- Closes the vacuum channels in a gripper's suction plate and carries the fittings.
- Plate below: 324 mm square, corners cut by 18 mm. All positions are from its centre; ± means also half a turn round.
- Screws M4 from below: ±(−110,−153) ±(0,−153) ±(90,−153) ±(153,−90) ±(152,0) ±(110,−110) ±(−12,−108) ±(−152,−76) ±(−90,−55) ±(85,−45) ±(−45,−80) ±(−22,8).
- Fittings G1/8 with 6 mm of thread, over channels: (64,100) (12,135) (−95,−135) (−95,−113) (−75,80) (−135,−135) (−135,13) (−135,−25).
- Pins of 16 mm, centred in the plate below, pass through: ±(−128,−105) ±(54,−114). A spring presses round each with 73 N.
- Cable saddles, M4: ±(−150,54) ±(−97,118).
- A sensor target stands at (−82,12), held by an M6 screw from below.
- Vacuum up to −70 kPa; rubber gaskets push upward.
- Ten a year.

The lid is a flat plate with many holes, so it is cut by laser from aluminium 6061-T6 and anodised. The threaded holes are drilled from the solid, because a laser-cut wall is poor ground for a tap.

The fittings set the thickness. At 6 mm, their G1/8 threads engage over their full length and open straight into the channels. The M4 screws get one and a half diameters of thread, so no nuts are needed on top.

The outline repeats the plate below, so their edges are flush.

- 24 M4 threads hold the lid down beside the channels; four more take the saddles.
- The pin holes are 17 mm. The plate below already centres the pins, and a second close fit would fight it.
- The sensor target's screw passes through a 6.6 mm hole.

The part in CadQuery (millimetres):

```python
"""Vacuum lid."""

import math
import cadquery as cq

SQ2 = math.sqrt(2)


def both(*spots):
    """The spots, and the same half a turn round the tool's axis."""
    return [*spots, *((-x, -y) for x, y in spots)]


CLEAR = {3: 3.4, 4: 4.5, 5: 5.5, 6: 6.6, 8: 9, 10: 11}
G18 = (9.73, 0.907)
SIDE = 330
CORNER = 20
LID_T = 6
PLATE_R = 4
BORDER_T = 3
CORE = SIDE - 2 * BORDER_T
PINS = both((-128, -105), (54, -114))
PIN_D = 16
TARGET_AT = (-82, 12)
CUP_OUT = 135
INLET_X = -95
ARM_X = 64
INLETS = [(ARM_X, 100), (12, CUP_OUT), (INLET_X, -CUP_OUT), (INLET_X, -113)]
GAUGES = [(-75, 80), (-CUP_OUT, -CUP_OUT)]
TEST_PORTS = [(-CUP_OUT, 13), (-CUP_OUT, -25)]
LID_SCREWS = both((-110, -153), (0, -153), (90, -153), (153, -90), (152, 0), (110, -110), (-12, -108), (-152, -76), (-90, -55), (85, -45), (-45, -80), (-22, 8))
SADDLES = both((-150, 54), (-97, 118))


def plate(side, corner, thickness):
    h = side / 2
    outline = both((-h, corner - h), (corner - h, -h), (h - corner, -h), (h, corner - h))
    return cq.Workplane("XY").polyline(outline).close().extrude(thickness).edges("|Z").fillet(PLATE_R)


CORE_CORNER = CORNER - BORDER_T * (2 - SQ2)

lid = plate(CORE, CORE_CORNER, LID_T)
for spots, d in ((PINS, PIN_D + 1), (INLETS + GAUGES + TEST_PORTS, G18[0]), (LID_SCREWS + SADDLES, 4), ([TARGET_AT], CLEAR[6])):
    lid = lid.faces(">Z").workplane(origin=(0, 0, 0)).pushPoints(spots).hole(d)

result = lid
```
